- Carries one planet gear's ball bearing on a fixed carrier plate.
- Datum: the plate's face on the gear side; lengths run toward the gear.
- Plate: 7 mm thick, with a reamed 12 mm through hole. Nothing may stand out behind it.
- Bearing: 12 x 28 x 8 mm, from 4.5 to 12.5 mm. Its inner ring stands still, is about 17 mm across, and must stay in place both ways.
- A snap ring in the gear leaves 23.6 mm free round the pin beside the bearing.
- A rotor turns past at 16 mm.
- Load: 1,185 N across the pin at 8.5 mm, in either direction.
- Greased, inside a sealed housing.
- Three to a gear stage: 9,000 a year.

Held at one end only, the pin is a short cantilever. Its highest bending is at the plate's face: 1,185 × 8.5 / 170 mm³ = 59 MPa in 12 mm. Plain C45 is enough, so it needs no hardening. It is turned from bar, and its two seats are ground. No grinding wheel leaves a square corner, so both seats meet the collar in a radius of 0.2 mm. The bearing's own rounded corner, at least 0.3 mm, clears it. The edge of a plain hole would catch on the shank's radius and hold the collar up to 0.2 mm off the plate. The plate's designer is therefore asked for a 0.3 mm chamfer on the hole's gear side, so that the collar seats flat.

The shank is 12.03 mm, a press of 0.03 mm in the plate, and ends flush with the plate's back. A 16 mm collar, 4.5 mm long, does two jobs: it stops the pin against the plate, and it sets the bearing's place. It touches only the inner ring and passes freely through the snap ring.

The journal is 11.99 mm, so the bearing slides on by hand. Beyond it a groove of 11.5 mm, 1.1 mm wide, takes a circlip. The groove lies outside the loaded length. The pin ends at 14.8 mm, 1.2 mm short of the rotor.

The model, in CadQuery:

```python
"""Planet pin, along Z: the plate's face on the gear side is at z = 61.5, and the gear lies toward -Z."""

import cadquery as cq

LEAD_IN = 0.5
PLANET_BEARING = (12, 28, 8)
SLIDE_PLAY = 0.01
PIN_PRESS = 0.03
PIN_FILLET = 0.2  # left by the grinding wheel; clears the bearing's corner and a 0.3 chamfer on the plate's hole
GEAR_Z0 = 47.5
PLANET_LIP = 1.5
PLANET_BEARING_Z = GEAR_Z0 + PLANET_LIP
PIN_D, PIN_COLLAR_D, PIN_Z0, PIN_GROOVE_D, PIN_CLIP_T = 12, 16, 46.7, 11.5, 1
CARRIER_Z0 = 61.5
CARRIER_Z1 = 68.5


def cylinder(diameter, z0, z1):
    """A cylinder on the Z axis between two heights."""
    return cq.Workplane("XY", origin=(0, 0, z0)).circle(diameter / 2).extrude(z1 - z0)


PLANET_CLIP_Z = PLANET_BEARING_Z + PLANET_BEARING[2]
PIN_GROOVE = (PLANET_BEARING_Z - PIN_CLIP_T - 0.1, PLANET_BEARING_Z)

journal = cylinder(PIN_D - SLIDE_PLAY, PIN_Z0, PLANET_CLIP_Z).faces("<Z").edges().chamfer(0.3)
collar = cylinder(PIN_COLLAR_D, PLANET_CLIP_Z, CARRIER_Z0).edges("%CIRCLE").chamfer(0.3)
shank = cylinder(PIN_D + PIN_PRESS, CARRIER_Z0, CARRIER_Z1).faces(">Z").edges().chamfer(LEAD_IN)

# the two corners where the journal and the shank meet the collar
corners = cq.selectors.BoxSelector(
    (-7, -7, PLANET_CLIP_Z - 0.1), (7, 7, CARRIER_Z0 + 0.1), boundingbox=True
)
pin = journal.union(collar).union(shank).edges(corners).fillet(PIN_FILLET)

groove = (
    cq.Workplane("XY", origin=(0, 0, PIN_GROOVE[0]))
    .circle(PIN_COLLAR_D / 2)
    .circle(PIN_GROOVE_D / 2)
    .extrude(PIN_GROOVE[1] - PIN_GROOVE[0])
)

result = pin.cut(groove)
```
